In the deck of our die cart is an opening of 248 x 273 mm, through which a fitter reaches the hydraulic valve below. A loose lid of 245 x 270 mm, 3 thick, closes it. It needs a seat, so that it lies below the deck's surface and no die can catch it.

The deck is 15 thick around the opening. Take its underside as zero: the lid's lower face should lie there. The lid has four M5 screws, at ±110.5 and ±123 from the centre. Hoses cross below, no higher than 33 mm under the plate.

A hand with a spanner needs at least 180 x 200 mm of free opening. Someone may step on the lid. Twelve a year, indoors, with oil and chips about.

A flat frame under the opening is the simplest seat. Its top face lies against the deck plate's underside, so the lid sits exactly at zero, with 12 mm of deck above it to keep it and its low screw heads out of a die's way.

Outside, the frame measures 270 x 295 mm. It laps 11 mm under the deck plate all round, where it is welded. Inside, it leaves 195 x 220 mm for the hand, and the lid rests on a border 25 mm wide.

I chose 10 mm S355 because the screws thread straight into it: an M5 screw 10 mm long gets 7 mm of thread below the lid, without nuts that a fitter would have to hold from below. The hoses still have 23 mm. The four threads sit 12 mm in from the lid's edge, near the middle of the border. Outline and opening are laser-cut. The laser only marks the centres of the four holes, as 4.2 mm is too narrow for a clean cut through 10 mm plate; they are then drilled 4.2 mm and tapped M5. The program draws them at the thread's full 5 mm, so they must be taken out of the laser's cutting file.

CAD program (build123d, mm):

```python
"""Hatch ledge. Its lower face lies on z = 0; the deck's underside, the brief's zero, is at z = 10."""

from build123d import *

PLATE = 10
HATCH_W = 245
HATCH_L = 270
HATCH_LEDGE = 25


def grid(across_x, across_y):
    return [(i * across_x / 2, j * across_y / 2) for j in (-1, 1) for i in (-1, 1)]


def holes(diameter, spots):
    with Locations(*spots):
        Circle(diameter / 2, mode=Mode.SUBTRACT)


HATCH_BOLTS = grid(HATCH_W - 24, HATCH_L - 24)

with BuildPart() as part:
    with BuildSketch():
        RectangleRounded(HATCH_W + HATCH_LEDGE, HATCH_L + HATCH_LEDGE, 10)
        RectangleRounded(HATCH_W - 2 * HATCH_LEDGE, HATCH_L - 2 * HATCH_LEDGE, 15, mode=Mode.SUBTRACT)
        holes(5, HATCH_BOLTS)
    extrude(amount=PLATE)

result = part.part
```
